Design the elbow body of a six-axis welding robot, 400 a year. It rides on the end of a 790 mm arm, so weight counts.

Origin on the J3 axis (along y); x forward, z up.
- J3 reducer: case Ø136, flange seated at y -80, sixteen M6 on Ø148. Its motor: spigot Ø110, four M8 on Ø145, seated at y -30 from the +y side.
- J4 axis: along x at z 200. Reducer pilot Ø110, flange Ø132 seated at x 290, twelve M5 on Ø122. Input bearing 65 × 85 × 10 from x 142. A 60 mm square motor lies beside it at y 108.
- A 16 mm torch cable and four leads run along J4; the leads arrive from the -y side.
- A 6 kg wire feeder stands on a plate at z 104 and a bracket at x -108.
- The lower arm sweeps beyond y -85 within 116 mm of J3. Two Ø26 stops at 108 radius meet its block just past the ends of J3's range, -150° (nose up) to 80° (nose down). At 0° the arm points straight down, with the block 35° behind its line; a 6 mm pin through the block into the elbow, at 102 radius, sets that zero.

Peak torque: 1,020 N m at J3, 200 at J4.

Two crossing drives, a cable way and a low weight call for a hollow body, so I make it a cored sand casting in A356, milled from five sides.

A web 78 mm deep joins the J3 seat to the J4 barrel. It is pocketed from the +y side down to an 11 mm floor, and a second pocket sinks the J3 motor. The barrel's wall is 8 to 9 mm. An opening of about 93 × 135 mm in its -y side lets the leads in, inside a flat frame for a cover.

The reducer's sixteen M6 hold J3 by friction: 16 × 9 kN × 0.15 × 74 mm = 1,600 N m against 1,020. They get 13 mm of thread, as the metal is soft.

The stops screw into M12 threads in two arms that reach out from the J3 boss. The arms end at y -80, 5 mm short of the lower arm. The feeder gets a pad at x -108 and a post with its top at z 104.

The part in build123d (millimetres):

```python
"""Elbow."""

import math
from collections import namedtuple
from functools import cache
from build123d import *

ELBOW_RISE = 200  # J3 to the J4 line
RANGE = {"J1": (-165, 165), "J2": (-100, 155), "J3": (-150, 80), "J4": (-190, 190), "J5": (-105, 110), "J6": (-210, 210)}
PITCH = {3: 0.5, 4: 0.7, 5: 0.8, 6: 1.0, 8: 1.25, 10: 1.5, 12: 1.75}  # ISO coarse threads
DRAFT = 1.5
STOCK = 3  # on cast faces that are machined
TIGHT = 0.01
WIDE = 0.04  # on a seat over 100, too large for the boring head: milled to G7, not H7
ORIGIN = [(0, 0)]
Land = namedtuple("Land", "name plane at size over corner", defaults=(8, 25))  # a milled flat
Seat = namedtuple("Seat", "name plane at d depth over lead inner", defaults=(0, 0, 0))  # a bore, spot face or ring; a negative lead chamfers the spigot inside it
Back = namedtuple("Back", "name plane at d over bore lead", defaults=(0,))  # a face cut from behind, through a bore, with that bore's lead-in
Bore = namedtuple("Bore", "name plane at d depth")  # a roughed hole that is finished with the boring head
Drill = namedtuple("Drill", "name plane at d depth reamed", defaults=(False,))
Tap = namedtuple("Tap", "name plane at d depth through", defaults=(False,))
Slot = namedtuple("Slot", "name plane at d depth travel turn lead")  # a close fit across, drawn out at that angle to the plane's x


def facing(way, level, u=0, v=0):
    """The plane that looks along "+X" ... "-Z" at that level, with its origin at (u, v) on the other two axes."""
    sign = 1 if way[0] == "+" else -1
    return Plane(*{"X": ((level, u, v), (0, 1, 0), (sign, 0, 0)), "Y": ((u, level, v), (1, 0, 0), (0, sign, 0)), "Z": ((u, v, level), (1, 0, 0), (0, 0, sign))}[way[1]])


def places(plane, points, lift=0):
    """Points on a plane, counted along the piece's own axes whichever way the plane looks."""
    hand = 1 if sum(plane.y_dir) > 0 else -1
    return [plane.location * Location((u, hand * v, lift)) for u, v in points]


def polar(r, angle, x=0, y=0):
    return x + r * math.cos(math.radians(angle)), y + r * math.sin(math.radians(angle))


def ring(d, count, start=0):
    return [polar(d / 2, start + k * 360 / count) for k in range(count)]


def grid(w, h, x=0, y=0):
    return [(x + i * w / 2, y + j * h / 2) for i, j in ((1, 1), (-1, 1), (-1, -1), (1, -1))]


def shifted(corners, x, y):
    return [(c[0] + x, c[1] + y, *c[2:]) for c in corners]


def oblong(x0, x1, y0, y1, radius=0):
    return [(x0, y0, radius), (x1, y0, radius), (x1, y1, radius), (x0, y1, radius)]


def centred(w, h, radius=0):
    return oblong(-w / 2, w / 2, -h / 2, h / 2, radius)


def anticlockwise(corners):
    corners = [(*c, 0)[:3] for c in corners]
    return corners if sum(a[0] * b[1] - a[1] * b[0] for a, b in zip(corners, [*corners[1:], corners[0]])) > 0 else corners[::-1]


def neighbours(corners):
    """For each corner: where it is, its radius, and the ways back and on."""
    for before, (x, y, radius), after in zip([corners[-1], *corners], corners, [*corners[1:], corners[0]]):
        here = Vector(x, y)
        yield here, radius, (Vector(*before[:2]) - here).normalized(), (Vector(*after[:2]) - here).normalized()


def outline(corners):
    """A face through corners (x, y) or (x, y, radius)."""
    edges, spots = [], []
    for here, radius, back, on in neighbours(anticlockwise(corners)):
        half = math.radians(back.get_angle(on)) / 2
        leg, bulge = radius / math.tan(half), radius / math.sin(half) - radius
        spots.append((here + back * leg, here + (back + on).normalized() * bulge, here + on * leg) if radius else (here,))
    for spot, following in zip(spots, [*spots[1:], spots[0]]):
        if len(spot) == 3:
            edges.append(Edge.make_three_point_arc(*spot))
        if (spot[-1] - following[0]).length > 1e-5:
            edges.append(Edge.make_line(spot[-1], following[0]))
    return Face(Wire(edges))


def inset(corners, by):
    """The same outline, that much further in."""
    moved = []
    for here, radius, back, on in neighbours(anticlockwise(corners)):
        convex = 1 if on.cross(back).Z > 0 else -1
        there = here + (back + on).normalized() * (convex * by / math.sin(math.radians(back.get_angle(on)) / 2))
        moved.append((there.X, there.Y, max(radius - convex * by, 2) if radius else 0))
    return moved


def nearest(corners, by, points):
    """Places near those points on a line that runs that far inside an outline."""
    line = outline(inset(corners, by)).outer_wire()
    return [(round(p.X, 1), round(p.Y, 1)) for p in (line.distance_to_with_closest_points(Vertex(*point, 0))[1] for point in points)]


def disc(d, x=0, y=0):
    return Face(Wire.make_circle(d / 2, Plane((x, y, 0))))


def slot(d, travel, x=0, y=0):
    """A screw's hole, drawn out along x by that travel."""
    return outline(shifted(centred(d + travel, d, d / 2 - 0.1), x, y)) if travel else disc(d, x, y)


def spun(profile, plane=Plane.XY):
    """A profile of (radius, height) or (radius, height, corner radius), revolved about the plane's z."""
    return Solid.revolve(Plane.XZ * outline(profile), 360, Axis.Z).moved(plane.location)


def rod(d, z0, z1, plane=Plane.XY, x=0, y=0):
    return Solid.make_cylinder(d / 2, z1 - z0, Plane((x, y, z0))).moved(plane.location)


def prism(shape, z0, z1, draft=0, edge=0, plane=Plane.XY):
    """An outline drawn from z0 to z1, narrowing by draft, with its far edge rounded."""
    face, way = outline(shape) if isinstance(shape, list) else shape, Vector(0, 0, abs(z1 - z0))
    solid = Solid.extrude_taper(face, way, draft) if draft else Solid.extrude(face, way)
    if edge:
        solid = solid.fillet(edge, solid.faces().sort_by(Axis.Z)[-1].edges())
    return (solid if z1 > z0 else solid.mirror(Plane.XY)).moved(plane.location * Location((0, 0, z0)))


def across(shape, y0, y1, draft=0, edge=0):
    """A side view (x, z) drawn from y0 to y1."""
    return prism(shape, -y0, -y1, draft, edge, Plane.XZ)


def along(shape, x0, x1, draft=0, edge=0):
    """An end view (y, z) drawn from x0 to x1."""
    return prism(shape, x0, x1, draft, edge, Plane.YZ)


def soften(radius, *points):
    """Fillets the edges of the part that is being built that pass by those points."""
    for near in points:
        fillet(edges().sort_by_distance(near)[0], radius)


def drilled_depth(tap):
    return tap.depth if tap.through else tap.depth + 3 * PITCH[tap.d]


def cutter(f):
    """The metal that a feature takes away at each of its places."""
    if isinstance(f, Land):
        return prism(centred(*f.size, f.corner), 0, f.over)
    if isinstance(f, Back):
        lead_in = [(0, -f.lead), (f.bore / 2, -f.lead), (f.bore / 2 + f.lead, 0)] if f.lead else [(0, 0)]
        return spun([*lead_in, (f.d / 2, 0), (f.d / 2, f.over), (0, f.over)])
    if isinstance(f, Bore):
        return rod(f.d, -f.depth, 0)
    if isinstance(f, Slot):
        return (prism(slot(f.d, f.travel), 0, -f.depth) + prism(slot(f.d + 2 * f.lead, f.travel), 0, -f.lead, 45)).rotate(Axis.Z, f.turn)
    if isinstance(f, Seat):
        r, inner, lead = f.d / 2, f.inner / 2, abs(f.lead)
        outside = [(r, -f.depth), (r, -lead), (r + lead, 0), (r + lead, f.over)] if f.lead > 0 else [(r, -f.depth), (r, f.over)]
        inside = [(inner - lead, f.over), (inner - lead, 0), (inner, -lead), (inner, -f.depth)] if f.lead < 0 else [(inner, f.over), (inner, -f.depth)]
        return spun(list(dict.fromkeys(outside + inside)))
    r = f.d / 2 - (PITCH[f.d] / 2 if isinstance(f, Tap) and not f.through else 0)
    deep = drilled_depth(f) if isinstance(f, Tap) else f.depth
    thread = [(r, -f.depth), (f.d / 2, -f.depth)] if r < f.d / 2 else []
    return spun([(0, -deep - r * math.tan(math.radians(20))), (r, -deep), *thread, (f.d / 2, 0), (0, 0)])


def machine(features):
    """Cuts the features from the part that is being built."""
    for f in features:
        add([cutter(f).moved(at) for at in places(f.plane, f.at)], mode=Mode.SUBTRACT)


def zero_notch(way, rim, u, v):
    """One of two in facing rims: a 6 mm key that drops into both sets the joint's zero."""
    return Land("zero notch", facing(way, rim, u, v).offset(-4), ORIGIN, (18, 6), 8, 2)


Cycloid = namedtuple("Cycloid", "carrier case flange bolts bolt bolt_length nose under over length motor taps tap dowel_at dowel cord ratio")
J3_REDUCER = Cycloid(118, 136, 159, ring(148, 16, 11.25), 6, 30, 8, 22, 39, 64, 89, [polar(42, a + b) for a in (0, 180) for b in (-35, 0, 35)], 10, [(0, 42)], 8, 2.5, 105)
Servo = namedtuple("Servo", "frame plate spigot pilot circle screw shaft nose stack brake cap")
MAIN_MOTOR = Servo(130, 13, 110, 6, 145, 8, 22, 35, 112, 38, 22)
J3_MOTOR = MAIN_MOTOR._replace(stack=98)
PLUG_D = 15


def reducer_seat(unit, way, face, u, v, over):
    """What a housing needs for a cycloidal reducer whose carrier's face lies at that level."""
    plane = facing(way, face + unit.over, u, v)
    return [Seat("reducer flange seat", plane, ORIGIN, unit.flange + 3, 0, over, 0, unit.case - 12), Seat("reducer bore", plane, ORIGIN, unit.case + WIDE, unit.length - unit.over + 1, 0, 1, unit.case - 31),
            Tap("reducer screws", plane, unit.bolts, unit.bolt, unit.bolt_length - unit.over + unit.under + 3)]


def reducer_core(unit, plane, start, end):
    """The cored steps under that seat, along the plane's z from the carrier's face."""
    flange, case, motor = unit.flange / 2 - 1.5, unit.case / 2 - STOCK, MAIN_MOTOR.spigot / 2 - STOCK
    return spun([(0, start), (flange, start), (flange, unit.over - STOCK, 3), (case, unit.over - STOCK), (case, unit.length + 2, 2), (motor, unit.length + 2), (motor, end), (0, end)], plane)


def motor_holes(motor):
    return ring(motor.circle, 4, 45)


J4_PILOT = 110
J4_FLANGE = 132
J4_CASE_SCREWS = ring(122, 12, 15)
LEAD_SLOT, LEAD_SLOT_R = (38, PLUG_D + 1), 7  # the wrist leads' straight plugs pass it before the split seal goes in


def cast(outer, rooms):
    """A casting as it leaves the sand."""
    with BuildPart() as casting:
        add(outer)
        for room in rooms:
            add(room, mode=Mode.SUBTRACT)
    return casting.part


J3_FACE = -119
J3_BLOCK_ANGLE = 35
J3_ZERO = [polar(102, 270 - J3_BLOCK_ANGLE)]  # a pin through the lower arm's stop block into the elbow sets J3's zero
BELT_PITCH = 5
SMALL_TEETH = 24
LARGE_TEETH = 48
BELTS = {"J4": 400, "J5": 840, "J6": 1000}


def belt_span(length, small, large):
    """The centre distance for a belt of that length."""
    free, step = (length - BELT_PITCH * (small + large) / 2) / 4, BELT_PITCH * (large - small) / math.pi
    return round(free + math.sqrt(free ** 2 - step ** 2 / 8), 1)


PLATE_SCREWS = grid(76, 22)
MOTOR_WINDOW = 64
J4_LINE = (0, ELBOW_RISE)
ELBOW_WEB = [(-112, 86, 8), (-112, -108, 95), (40, -108, 100), (300, 130), (290, 190), (138, 190), (130, 122, 20), (72, 86, 30)]
WEB_NEAR, WEB_FAR, J4_BARREL_R, NOSE_R, NOSE, J4_SEAT = 28, -50, 72, 75, 313, 290
J3_MOTOR_FACE = J3_FACE + J3_REDUCER.motor
MOTOR_POCKET = [(-95, 75, 25), (-95, -95, 72), (80, -95, 72), (80, 75, 20)]
WEB_POCKET = [(92, -42, 8), (262, 112, 8), (140, 112, 12), (92, 84, 8)]
WEB_FLOOR, LEAD_HOLE, LEAD_HOLE_D = WEB_FAR + 11, (183, 97), 28  # the leads of J3 and J4 pass the web under the cover, clear of the lower arm's sweep
DRIVE_FACE, J4_PLATE_X, J4_BEARING_X, DRIVE_FRONT = 120, 145, 142, 157
J4_SPAN = belt_span(BELTS["J4"], SMALL_TEETH, LARGE_TEETH)
DRIVE_CASE = [(-72, -79, 69), (148, -51, 22), (148, 51, 22), (-72, 79, 69)]  # y, and z from the J4 line
DRIVE_SCREWS = nearest(DRIVE_CASE, 5, [(64, 70), (64, -70), (-50, 50), (-50, -50)])
J4_BEARING = (65, 85, 10)  # 6813
J4_KEEPERS = ring(J4_BEARING[1] + 8, 3)  # washers over its outer ring take the wave generator's thrust
WRIST_LEAD_Y = -54.5
WINDOW_FLOOR, BLOCK_AT, BLOCK_SCREWS = -25, (216, 134), [(-29, 0), (29, 0)]  # the wrist leads' socket block
ACCESSORY_PADS, PAD_TOP = (176, 246), 280
FRAME_FACE, COVER_FRAME = -76, oblong(158, 298, 108, 272, 32)
FRAME_SCREWS = nearest(COVER_FRAME, 5.5, [(190, 272), (262, 272), (298, 230), (298, 150), (255, 108), (158, 205)])
SPOUT_AT, SPOUT_SLOPE = (156, 91), 50
SPOUT = [(*polar(v, SPOUT_SLOPE + 90, *polar(u, SPOUT_SLOPE, *SPOUT_AT)), 13) for u, v in ((0, 36), (0, -38), (90, -42), (90, 38))]
BRACKET_FACE, BRACKET_SCREWS = -108, [(-36, z) for z in (10, 36, 62)]
FEEDER_FLOOR, POST_SCREWS, J3_GREASE = 104, [(-30, 2), (-30, 16)], [(-42, -18)]
J3_STOPS = [polar(108, 270 - J3_BLOCK_ANGLE + a) for a in (RANGE["J3"][1] + 17, RANGE["J3"][0] - 17)]
ELBOW_CUTS = [
    Seat("J3 reducer face", facing("-Y", J3_FACE + J3_REDUCER.over), ORIGIN, 262, 0, 5, 0, J3_REDUCER.case - 12),
    *reducer_seat(J3_REDUCER, "-Y", J3_FACE, 0, 0, 5)[1:],
    Seat("J3 motor bore", facing("-Y", J3_FACE + J3_REDUCER.length + 2), ORIGIN, J3_MOTOR.spigot + WIDE, 28, 0, 0.5),
    Tap("J3 stop screws", facing("-Y", J3_FACE + J3_REDUCER.over), J3_STOPS, 12, 26),
    Drill("zero pin hole", facing("-Y", J3_FACE + J3_REDUCER.over), J3_ZERO, 6, 12, True),
    Land("cover frame", facing("-Y", FRAME_FACE), [(220, 177)], (206, 236), 8, 9),
    Tap("cover screws", facing("-Y", FRAME_FACE), FRAME_SCREWS, 4, 10),
    Land("J3 motor face", facing("+Y", J3_MOTOR_FACE), ORIGIN, (134, 134), 5, 9),
    Seat("J3 motor bore", facing("+Y", J3_MOTOR_FACE), ORIGIN, J3_MOTOR.spigot + WIDE, 1, 0, 1),
    Tap("J3 motor screws", facing("+Y", J3_MOTOR_FACE), motor_holes(J3_MOTOR), 8, 14),
    zero_notch("+Y", NOSE_R, NOSE - 2, ELBOW_RISE),
    Seat("nose", facing("+X", NOSE, *J4_LINE), ORIGIN, 2 * NOSE_R + 6, 0, 7, 0, 120),
    Seat("J4 flange seat", facing("+X", NOSE, *J4_LINE), ORIGIN, J4_FLANGE + 4, NOSE - J4_SEAT),
    Seat("J4 reducer bore", facing("+X", J4_SEAT, *J4_LINE), ORIGIN, J4_PILOT + WIDE, 25, 0, 1),
    Tap("J4 reducer screws", facing("+X", J4_SEAT, *J4_LINE), J4_CASE_SCREWS, 5, 11),
    Land("drive cover face", facing("-X", DRIVE_FACE, *J4_LINE), [(38, 0)], (260, 146), 8, 9),
    Tap("drive cover screws", facing("-X", DRIVE_FACE, *J4_LINE), DRIVE_SCREWS, 4, 10),
    Seat("J4 bearing face", facing("-X", J4_BEARING_X, *J4_LINE), ORIGIN, 107, 0, 5),
    Seat("J4 bearing seat", facing("-X", J4_BEARING_X, *J4_LINE), ORIGIN, J4_BEARING[1] - TIGHT, J4_BEARING[2], 0, 0.5),
    Tap("guide posts", facing("-X", J4_BEARING_X, *J4_LINE), J4_KEEPERS, 4, 9),
    Land("wrist lead slot", facing("-X", DRIVE_FRONT + 5, *J4_LINE), [(WRIST_LEAD_Y, 0)], LEAD_SLOT[::-1], DRIVE_FRONT - J4_BEARING_X + 9, LEAD_SLOT_R),
    Land("motor plate seat", facing("-X", J4_PLATE_X, *J4_LINE), [(J4_SPAN, 0)], (64, 92), J4_PLATE_X - DRIVE_FACE + 1, 9),
    Land("motor window", facing("-X", DRIVE_FRONT + 2, *J4_LINE), [(J4_SPAN, 0)], (MOTOR_WINDOW, MOTOR_WINDOW), DRIVE_FRONT + 2 - J4_PLATE_X, 7),
    Tap("motor plate screws", facing("-X", J4_PLATE_X, *J4_LINE), [(J4_SPAN + v, u) for u, v in PLATE_SCREWS], 4, 13, True),
    Land("bracket pad", facing("-X", BRACKET_FACE), [(-11, 20)], (120, 170), 10, 9),
    Tap("bracket screws", facing("-X", BRACKET_FACE), BRACKET_SCREWS, 6, 14),
    Tap("J3 grease hole", facing("-X", BRACKET_FACE), J3_GREASE, 8, 12),
    Drill("J3 lubrication way", facing("-X", BRACKET_FACE), J3_GREASE, 6, 60),
    Land("feeder post", facing("+Z", FEEDER_FLOOR), [(-30, -11)], (50, 110), 6, 9),
    Tap("feeder plate screws", facing("+Z", FEEDER_FLOOR), POST_SCREWS, 6, 16),
    Land("accessory pads", facing("+Z", PAD_TOP), [(x, 0) for x in ACCESSORY_PADS], (30, 90), 5, 9),
    Tap("accessory and eyebolt threads", facing("+Z", PAD_TOP), [(x, y) for x in ACCESSORY_PADS for y in (-21, 21)], 8, 13),
    Tap("socket block screws", facing("-Y", WINDOW_FLOOR, *BLOCK_AT), BLOCK_SCREWS, 4, 9),
]
ELBOW_TIES = [Drill("cable tie holes", facing("-Y", WEB_FAR), [(104, -8), (108, 82), (150, 40), (222, 88)], 6.6, 14)]
ELBOW_LEAD_WAY = [Drill("lead hole", facing("-Y", WEB_FAR), [LEAD_HOLE], LEAD_HOLE_D, WEB_FLOOR - WEB_FAR + 1)]


@cache
def elbow_outer():
    with BuildPart() as elbow:
        add([across(ELBOW_WEB, 0, WEB_NEAR, DRAFT), across(ELBOW_WEB, 0, WEB_FAR, DRAFT)])
        add(spun([(0, 150), (J4_BARREL_R - 1, 150), (J4_BARREL_R, 280), (NOSE_R, 288, 6), (NOSE_R, NOSE + STOCK), (0, NOSE + 5)], facing("+X", 0, *J4_LINE)))
        wedge = [(DRIVE_FACE - STOCK, 160), (DRIVE_FACE - 6, 0), (DRIVE_FACE - STOCK, -160), (DRIVE_FRONT - 3, -160), (DRIVE_FRONT, 0), (DRIVE_FRONT - 3, 160)]
        add(along(shifted(DRIVE_CASE, *J4_LINE), 100, 170) & prism(wedge, 100, 300))
        add(across(disc(168), WEB_FAR + 5, J3_FACE + J3_REDUCER.over - STOCK, DRAFT))
        for x, z in J3_STOPS + J3_ZERO:
            end, turn = math.hypot(x, z) + 15, math.degrees(math.atan2(z, x))
            add(across([(*polar(r, turn + a), c) for r, a, c in ((70, -16, 0), (end, -7, 12), (end, 7, 12), (70, 16, 0))], 0, J3_FACE + J3_REDUCER.over - STOCK, 1))
        add([across(inset(frame, -1), 0, FRAME_FACE - STOCK, 1) for frame in (COVER_FRAME, SPOUT)])
        for end in (WEB_NEAR - 3, WEB_FAR + 3):
            add(across(oblong(-42, -18, 80, FEEDER_FLOOR + 4, 3), 0, end, DRAFT))
        add([across(oblong(x - 12, x + 12, 260, PAD_TOP + 4, 4), 0, end, 3) for x in ACCESSORY_PADS for end in (32, -32)])
        soften(3, (218, WEB_NEAR, 134))
        soften(6, (228, WEB_FAR, 108), (-79, WEB_FAR, -29), (79, WEB_FAR, 29))
        soften(3, (298, -74, 186))
    return elbow.part


@cache
def elbow_rooms():
    """The J4 barrel with its belt case and side opening, the pockets on the motor side, and the J3 reducer's seat."""
    with BuildPart() as barrel_room:
        add(spun([(0, 130), (39, 130), (39, DRIVE_FRONT), (63, DRIVE_FRONT, 4), (63, J4_SEAT - 24, 4), (J4_PILOT / 2 - STOCK, J4_SEAT - 24), (J4_PILOT / 2 - STOCK, J4_SEAT + STOCK), (J4_FLANGE / 2 - 1, J4_SEAT + STOCK),
                  (J4_FLANGE / 2 - 1, NOSE + 35), (0, NOSE + 38)], facing("+X", 0, *J4_LINE)))
        add(along(shifted(inset(DRIVE_CASE, 7), *J4_LINE), 90, J4_BEARING_X - STOCK) & prism([(95, 160), (92, 0), (95, -160), (170, -160), (170, 160)], 100, 300))
        add(across(oblong(170, J4_SEAT - 27, 124, 259, 16), WINDOW_FLOOR, FRAME_FACE - 30, 1))
        add(across(inset(SPOUT, 6), FRAME_FACE - 30, WEB_FAR, 1))
        add([rod(13, DRIVE_FACE - 6, DRIVE_FRONT, facing("+X", 0, *J4_LINE), *at) for at in DRIVE_SCREWS], mode=Mode.SUBTRACT)
    with BuildPart() as pockets:
        add([across(MOTOR_POCKET, J3_MOTOR_FACE + STOCK, WEB_NEAR + 30, 1), across(WEB_POCKET, WEB_FLOOR, WEB_NEAR + 25, 1)])
        add(reducer_core(J3_REDUCER, facing("+Y", J3_FACE), 0, J3_REDUCER.motor + 6) & across(disc(J3_REDUCER.case), J3_FACE + 8, 0))
    return barrel_room.part, *pockets.part.solids()


with BuildPart() as elbow:
    add(cast(elbow_outer(), elbow_rooms()))
    machine(ELBOW_CUTS + ELBOW_TIES + ELBOW_LEAD_WAY)

result = elbow.part
```
